A bundle of wires, 11 mm thick, runs along the axis of a hollow robot joint and twists as the joint turns, 180° each way. On each side of the joint it has to be held still and on centre, so that all the twist stays in the free length between. This part does that; an arm has four, so 4,000 a year.

With the joint's axis as origin, two M3 standoffs end in one plane at (−24.4, 45.9) and (−24.4, −45.9). The bundle passes through that plane at (0, 0). Two cable ties hold it, 4.5 mm apart, within 16 mm above the plane. Tape 0.5 mm thick will be wound on wherever wires touch metal. The ties must not creep off while the bundle works to and fro. Forces are a few newtons, and the space is dry. Other wires pass on the far side of the bundle, so keep that side open.

The bundle must lie on the axis, but the standoffs are well to one side. So a bar joins the standoffs, and a finger from its middle reaches in and turns up beside the bundle.

All of it is one piece of 2 mm DC01 sheet, laser cut, bent once and zinc plated. The bar is 9 mm wide, with 3.4 mm holes for the M3 screws. The bend has a 2 mm inside radius.

The finger's face stands 6 mm from the axis. Half the bundle is 5.5 mm and the tape 0.5 mm, so the bundle comes out centred.

The finger is 6 mm wide and rises 15.5 mm from the bar's underside, enough for both ties below its tip. There it widens to a head 10 mm across and 2.5 mm high, which stops the ties from creeping off. Everything stays on one side of the axis, and the other side is free.

CAD program (FreeCAD, mm):

```python
"""Large cable bracket. A bar over two standoffs, with a finger beside the axis that the harness is tied to; its head keeps the ties on."""

import math
import FreeCAD as App
import Part
from FreeCAD import Vector

CLEAR = {2.5: 2.7, 3: 3.4, 4: 4.5, 5: 5.5, 6: 6.6, 8: 9, 12: 14}


def polar(radius, angle):
    return radius * math.cos(math.radians(angle)), radius * math.sin(math.radians(angle))


post_r = 52  # circle of the standoffs
bundle_r = 6  # from the axis to the cable bracket's finger

POST_TURN = 118
BRACKET_T = 2
BRACKET_W = 9
FINGER_W = 6
FINGER_H = 15.5
FINGER_HEAD = (2.5, 10)


def post_spots():
    return [polar(post_r, side * POST_TURN) for side in (1, -1)]


(x, y), t = post_spots()[0], BRACKET_T

r = BRACKET_W / 2
slot = Part.Wire([
    Part.LineSegment(Vector(x + r, -y, 0), Vector(x + r, y, 0)).toShape(),
    Part.Arc(Vector(x + r, y, 0), Vector(x, y + r, 0), Vector(x - r, y, 0)).toShape(),
    Part.LineSegment(Vector(x - r, y, 0), Vector(x - r, -y, 0)).toShape(),
    Part.Arc(Vector(x - r, -y, 0), Vector(x, -y - r, 0), Vector(x + r, -y, 0)).toShape(),
])
bar = Part.Face(slot).extrude(Vector(0, 0, t))


def side_point(px, pz):
    """A point of the finger's side view."""
    return Vector(px, -FINGER_W / 2, pz)


# both arcs of the bend share one centre
bend_x, bend_z = -bundle_r - 2 * t, 2 * t
c = math.sqrt(0.5)
outline = Part.Wire([
    Part.LineSegment(side_point(x, 0), side_point(bend_x, 0)).toShape(),
    Part.Arc(side_point(bend_x, 0),
             side_point(bend_x + 2 * t * c, bend_z - 2 * t * c),
             side_point(-bundle_r, bend_z)).toShape(),
    Part.LineSegment(side_point(-bundle_r, bend_z), side_point(-bundle_r, FINGER_H)).toShape(),
    Part.LineSegment(side_point(-bundle_r, FINGER_H), side_point(-bundle_r - t, FINGER_H)).toShape(),
    Part.LineSegment(side_point(-bundle_r - t, FINGER_H), side_point(-bundle_r - t, bend_z)).toShape(),
    Part.Arc(side_point(-bundle_r - t, bend_z),
             side_point(bend_x + t * c, bend_z - t * c),
             side_point(bend_x, t)).toShape(),
    Part.LineSegment(side_point(bend_x, t), side_point(x, t)).toShape(),
    Part.LineSegment(side_point(x, t), side_point(x, 0)).toShape(),
])
finger = Part.Face(outline).extrude(Vector(0, FINGER_W, 0))

head = Part.makeBox(t, FINGER_HEAD[1], FINGER_HEAD[0],
                    Vector(-bundle_r - t, -FINGER_HEAD[1] / 2, FINGER_H - FINGER_HEAD[0]))

bracket = bar.multiFuse([finger, head]).removeSplitter()
for px, py in post_spots():
    bracket = bracket.cut(Part.makeCylinder(CLEAR[3] / 2, t, Vector(px, py, 0)))

result = bracket.removeSplitter()
Part.show(result)
```
